A vehicle lift's pulling cylinder leans on this bulkhead inside a platform, pressing up to 211 kN on it through a 150 mm round face. Heights are from the cross beam's underside and sideways positions from the platform's middle. Girders stand at ±225 mm, the deck's underside is at 200 mm, and three joists 30 mm wide and 25 mm deep run under it at 0 and ±118 mm. A 15 mm cradle plate, its underside at 5 mm, meets the bulkhead's foot. The cylinder's axis is at 90 mm; its 40 mm rod must pass, and so must a valve 27 mm across flats, 46 mm to the positive side. Two M12 screws, 45 mm above and below the axis, locate the cylinder. Two 19 mm ropes, threaded through by their 35 mm swaged ends, cross at (147, 52) and (−147, 100), and hose bundles in 40 mm grommets at (±197, 115). One per lift makes 150 a year.

As a beam between the girders alone, even a solid 25 mm plate would fail: 211 kN over a 450 mm span gives about 19.8 kN m, or some 970 MPa. The plate therefore fills the whole bay, 450 × 195 mm, and is welded on all four sides. Joists and deck take the push at the top, the cradle at the bottom, so the plate bends mainly over its short height.

It is laser-cut from 25 mm S355, with the screw and hose holes drilled, and painted with the platform. Three notches let the joists run through to their welds.

One slot, 46 mm high and 92 mm long, passes both rod and valve, with 3 mm around the rod. The ropes get 44 mm holes, 12.5 mm clear all round, so that their 35 mm swaged ends can be threaded through. The 13.5 mm screw holes only locate the cylinder, since its load presses it against the plate.

CAD program (OpenSCAD, mm):

```openscad
// Thrust plate. Takes the cylinder's pull into girders, joists, deck and a cradle. Rod and hose-burst valve pass through its slot.

$fn = 96;

POST_X = 2805;
SHEET_T = 5;
BEAM_B = 120;
CHEEK_T = 10;
INSIDE = BEAM_B / 2 - CHEEK_T;
ROPE_D = 19;
GROOVE_DEPTH = 17.5;
DECK_PULLEY_D = 310;
PULLEY_T = 32;
FLANGE_T = 2.5;
DECK_ROPE_R = DECK_PULLEY_D / 2 - GROOVE_DEPTH + ROPE_D / 2;
STACK_W = 20;
STACK_PITCH = PULLEY_T + FLANGE_T;
LEVELS = [for (i = [0:3]) STACK_W + FLANGE_T + PULLEY_T / 2 + i * STACK_PITCH];
ROPE_X = FLANGE_T + PULLEY_T / 2 - INSIDE;
STACK_X = POST_X + ROPE_X - DECK_ROPE_R;
REEVING = [[1, 0, undef], [-1, 2, undef], [-1, 1, 0], [1, 3, 1]];
DECK_B = 620;
DECK_W = 205;
UNDER_W = DECK_W - SHEET_T;
GIRDER_B = 80;
BAY = DECK_B - 2 * SHEET_T - 2 * GIRDER_B;
HOSE_Y = 197;
HOSE_W = 115;
HOSE_HOLE = 40;
JOIST_B = 30;
JOIST_H = 25;
JOIST_YS = [-118, 0, 118];
CRADLE_T = 15;
HEAD_X = -545;  // far enough from the pulleys for the ropes to run straight into their grooves
RAM_W = 90;
THRUST_T = 25;
GLAND_SCREW_W = 45;
PORT_Y = 46;
ROD_D = 40;

// Notches that the joists are welded into, and holes for the hoses.
module passages() {
    for (y = JOIST_YS)
        translate([y, UNDER_W])
            square([JOIST_B + 0.2, 2 * JOIST_H], center = true);
    for (y = [-HOSE_Y, HOSE_Y])
        translate([y, HOSE_W])
            circle(d = HOSE_HOLE);
}

// Where the two ropes of the rear beam cross a bulkhead at x.
function returning(x) =
    let (run = (STACK_X - x) / (2 * STACK_X))
    [for (i = [2, 3])
        let (side = REEVING[i][0], front = LEVELS[REEVING[i][1]], rear = LEVELS[REEVING[i][2]])
        [-side * DECK_ROPE_R, front + run * (rear - front)]];

module slot(length, d) {
    hull()
        for (side = [-1, 1])
            translate([side * (length - d) / 2, 0])
                circle(d = d);
}

low = STACK_W - CRADLE_T;

linear_extrude(height = THRUST_T, center = true)
    difference() {
        translate([-BAY / 2, low])
            square([BAY, UNDER_W - low]);
        translate([PORT_Y / 2, RAM_W])
            slot(PORT_Y + ROD_D + 6, ROD_D + 6);
        for (p = returning(HEAD_X))
            translate(p)
                circle(d = 44);
        for (i = [-1, 1])
            translate([0, RAM_W + i * GLAND_SCREW_W])
                circle(d = 13.5);
        passages();
    }
```
